Please design the cam that opens a small gripper. Two jaws face each other across the motor's axis, and springs press their rounded noses (1.5 mm radius, hard anodised) inward. A nose's tip is 3.5 mm from the axis when shut and must reach 8.75 mm when open. The springs push with about 10 N a jaw when shut and 15 N when open.

The gear motor has a 3 mm shaft with a flat, is rated at 0.12 N m, and needs to turn no more than 150°. With power off, open jaws should stay open. The motor also needs a fixed end to find its zero: the cover underneath, 1.2 mm thick, has an arc slot for it, 2.5 mm wide at 6.3 mm radius. Seen from the motor, the slot lets a 2 mm peg start 135° clockwise of one jaw, when shut, and swing 150° anticlockwise to open. Between that cover and the ceiling there are 4.9 mm. A driver comes in from the side. 150 a year, greased, indoors.

Two equal ramps, half a turn apart, move both jaws at once and balance their push on the shaft. Each rises 5.25 mm, from 3.5 to 8.75 mm radius, between 8° and 145°. An even rise would ask most torque at the end, where the springs are stiffest: 2 x 15 N x 2.2 mm = 66 N mm. I make the ramp steeper at first and gentler later, which levels it at 50 to 57 N mm. Friction brings the total to about 0.1 N m, close under the motor's rating.

From 145° the radius stays level, so the springs have nothing to turn back and the jaws stay open without power.

A peg 2 mm across and 1.2 mm long hangs from one lobe into the cover's slot as the end stop. The M2 set screw lies in the other lobe and bears on the shaft's flat. Its thread would break out by 0.15 mm through a 1.7 mm rounding at the foot of that lobe's step. Both such roundings are therefore 2.5 mm: this leaves 0.18 mm of brass outside the thread, and the noses still rest on the flat beside them. At 4.5 mm thick, the cam keeps 0.4 mm of total play in its space.

Brass C360 runs well on the anodised noses and mills cleanly from flat bar in two set-ups; the set screw's hole takes a third, from the side.

The part in CadQuery (millimetres):

```python
"""Grip cam."""

import math
import cadquery as cq

JAW_SHUT = 2.75
JAW_OPEN = 2.5
CAM_R, CAM_T, CAM_RAMP, CAM_DWELL = 3.5, 4.5, (8, 145), 158  # each of its two ramps rises between these angles and stays level to the last
PEG_R = 6.3
PEG_ANGLE = 135
PEG_D = 2
PEG_L = 1.2
CAM_SCREW_ANGLE = 270 - PEG_ANGLE


def polar(r, angle):
    return r * math.cos(math.radians(angle)), r * math.sin(math.radians(angle))


top = CAM_R + JAW_SHUT + JAW_OPEN
cliff = polar(top, 90 - CAM_DWELL)

plan = cq.Workplane("XY").moveTo(-cliff[0], CAM_R)
for a, side in ((90, 1), (270, -1)):
    ramp = [polar(CAM_R + (top - CAM_R) * k / 6 * (1.15 - 0.15 * k / 6), a - CAM_RAMP[0] - (CAM_RAMP[1] - CAM_RAMP[0]) * k / 6) for k in range(7)]  # gentler as the springs stiffen
    plan = (
        plan.lineTo(*ramp[0])
        .spline(ramp[1:], includeCurrent=True)
        .threePointArc(polar(top, a - (CAM_RAMP[1] + CAM_DWELL) / 2), polar(top, a - CAM_DWELL))
        .lineTo(side * cliff[0], -side * CAM_R)
    )

cam = (
    plan.close()
    .extrude(CAM_T)
    .edges("|Z")
    .edges(
        cq.selectors.NearestToPointSelector((-cliff[0], CAM_R, CAM_T / 2))
        + cq.selectors.NearestToPointSelector((cliff[0], -CAM_R, CAM_T / 2))
    )
    .fillet(2.5)  # large enough to keep the set screw's thread inside the brass
)

peg = cq.Workplane("XY").center(*polar(PEG_R, 90 - PEG_ANGLE)).circle(PEG_D / 2).extrude(-PEG_L)
shaft_bore = cq.Workplane("XY").circle(3 / 2).extrude(CAM_T)
screw_bore = (
    cq.Workplane(
        cq.Plane(
            origin=(*polar(top, CAM_SCREW_ANGLE), CAM_T / 2),
            xDir=(0, 0, 1),
            normal=(*polar(1, CAM_SCREW_ANGLE), 0),
        )
    )
    .circle(2 / 2)
    .extrude(-top)
)

result = cam.union(peg).cut(shaft_bore).cut(screw_bore)
```
